- Pressed by the householder to test a breaker; it pushes a bronze leaf onto a contact.
- Datum: the wall that seats its spring, on the spring's axis. The leaf is 9.1 mm behind the wall, the breaker's front surface about 4.8 mm before it.
- Front opening: lens-shaped, 11.5 mm wide and 5 mm high, centred on the axis.
- Travel 2.15 mm, ending against the wall.
- Spring: 2.6 mm outside, 1.9 inside, 6.0 mm long at rest; 2 N, rising to nearly 6 N.
- The way to the leaf runs under the wall, from 0.7 to 2.35 mm below the axis.
- A post reaches into this way from one side, to 1.75 mm from the centre. It stands 3.1 to 5.1 mm behind the wall and can keep the button in. On the other side a rib bounds the way, 3.05 mm from the centre.
- Mains behind it: insulating, flame-retardant.
- 200,000 a year.

A finger must be able to press the full 2.15 mm. So the slightly domed face stands 7.3 mm before the wall, about 2.5 mm proud at its middle, which is still just proud when pressed.

The body is 11.2 mm wide and follows the opening with 0.15 mm of play. Its skirt ends 2.15 mm before the wall, so the upper part of its rim is the stop and the leaf never takes the thumb's force. The spring lies in a hollow, on a 1.6 mm spigot.

A flat stem, 6 mm wide, passes under the wall and ends at the leaf. A notch 4.3 mm long in its side takes the 2 mm post: the notch's rear end holds the button in, and the remaining 2.3 mm lets it travel.

Glass-filled polyamide insulates the finger from the leaf. The piece is drawn along its travel, and one slide forms the notch.

CAD program (OpenSCAD, mm):

```openscad
// Test button. x runs from the front toward the leaf, y up;
// the brief's datum lies at [TEST_SEAT, TEST_Y, 0].

$fn = 96;
eps = 0.01;
ARC_STEPS = 24;

DRAFT = 0.55;
FITTED = 6;  // length of the test spring in place
TEST_Y = 69.3;
TEST_W = 11.2;
TEST_H = 4.6;
TEST_FACE = -64.7;
TEST_TRAVEL = 2.15;
TEST_SEAT = -57.4;
TEST_NOTCH = [-56.6, -52.3, 1.6];
LEAF_X = -48.3;
TEST_CUP = TEST_SEAT - FITTED;

function unit(v) = v / norm(v);
function xy(c) = [c[0], c[1]];

// The points of one corner, rounded by radius r
function corner(before, here, after, r) =
    let (back = unit(before - here),
         on = unit(after - here),
         half = acos(back * on) / 2,
         inward = unit(back + on),
         centre = here + inward * r / sin(half),
         middle = atan2(-inward[1], -inward[0]),
         turn = sign(cross(-back, on)) * (90 - half))
    [for (i = [0 : ARC_STEPS])
        let (a = middle + turn * (2 * i / ARC_STEPS - 1))
        centre + r * [cos(a), sin(a)]];

// Straight lines through the corners; a third number rounds its corner.
function profile(corners) =
    let (n = len(corners))
    [for (i = [0 : n - 1])
        let (c = corners[i])
        each len(c) > 2
            ? corner(xy(corners[(i + n - 1) % n]), xy(c), xy(corners[(i + 1) % n]), c[2])
            : [c]];

// Moves every side of a counterclockwise outline inward by d
function inset(points, d) =
    let (n = len(points))
    [for (i = [0 : n - 1])
        let (u = unit(points[i] - points[(i + n - 1) % n]),
             v = unit(points[(i + 1) % n] - points[i]))
        points[i] + d * [-u[1] - v[1], u[0] + v[0]] / (1 + u * v)];

// An extrusion that narrows upward by its draft, and has the sketch's size at true_at.
module prism(points, low, high, lean = DRAFT, true_at = 0) {
    n = len(points);
    bottom = inset(points, (low - true_at) * tan(lean));
    top = inset(points, (high - true_at) * tan(lean));
    polyhedron(
        points = concat([for (p = bottom) [p[0], p[1], low]],
                        [for (p = top) [p[0], p[1], high]]),
        faces = concat([[for (i = [0 : n - 1]) i]],
                       [[for (i = [n - 1 : -1 : 0]) n + i]],
                       [for (i = [0 : n - 1])
                           let (j = (i + 1) % n)
                           each [[i, n + i, n + j], [i, n + j, j]]]));
}

module slab(points, low, high) {
    translate([0, 0, low]) linear_extrude(high - low) polygon(points);
}

// From the front toward the leaf; sketches are in (-z, y)
module inward() {
    rotate([0, 90, 0]) children();
}

// The test button's outline, seen from the front.
function lens() =
    let (w = TEST_W / 2, crown = TEST_H / 2 + 0.55)
    profile([[-w, TEST_Y - 0.7], [0, TEST_Y - crown, 7], [w, TEST_Y - 0.7],
             [w, TEST_Y + 0.7], [0, TEST_Y + crown, 7], [-w, TEST_Y + 0.7]]);

// Stands in the end of a button's spring.
module spring_spigot(y, floor_x) {
    inward() translate([0, y, floor_x - 0.2]) cylinder(r = 0.8, h = 2.2);
}

end = TEST_SEAT - TEST_TRAVEL;
face = profile([[-75, 60], [TEST_FACE + 0.9, 60], [TEST_FACE - 0.3, TEST_Y, 30],
                [TEST_FACE + 0.9, 78], [-75, 78]]);
hollow = profile([[-4.4, TEST_Y, 0.3], [0, TEST_Y - 1.7, 4],
                  [4.4, TEST_Y, 0.3], [0, TEST_Y + 1.7, 4]]);
half = [[0.4, 67], [1.5, 67.2], [3, 67.7], [3, 68.55], [1.5, 68.55], [0.4, 67.95]];
stem = concat(half, [for (i = [len(half) - 1 : -1 : 0]) [-half[i][0], half[i][1]]]);

module button() {
    difference() {
        union() {
            difference() {
                inward() prism(lens(), -72, end, -DRAFT, end);
                slab(face, -9, 9);
                // Hollow for the spring
                inward() prism(hollow, TEST_CUP, end + eps, -DRAFT, end);
            }
            spring_spigot(TEST_Y, TEST_CUP);
            inward() {
                slab(stem, TEST_CUP - 0.2, end);
                prism(stem, end, LEAF_X, true_at = end);
            }
        }
        // Notch for the post
        translate([TEST_NOTCH[0], 66, TEST_NOTCH[2]])
            cube([TEST_NOTCH[1] - TEST_NOTCH[0], 4, 5 - TEST_NOTCH[2]]);
    }
}

button();
```
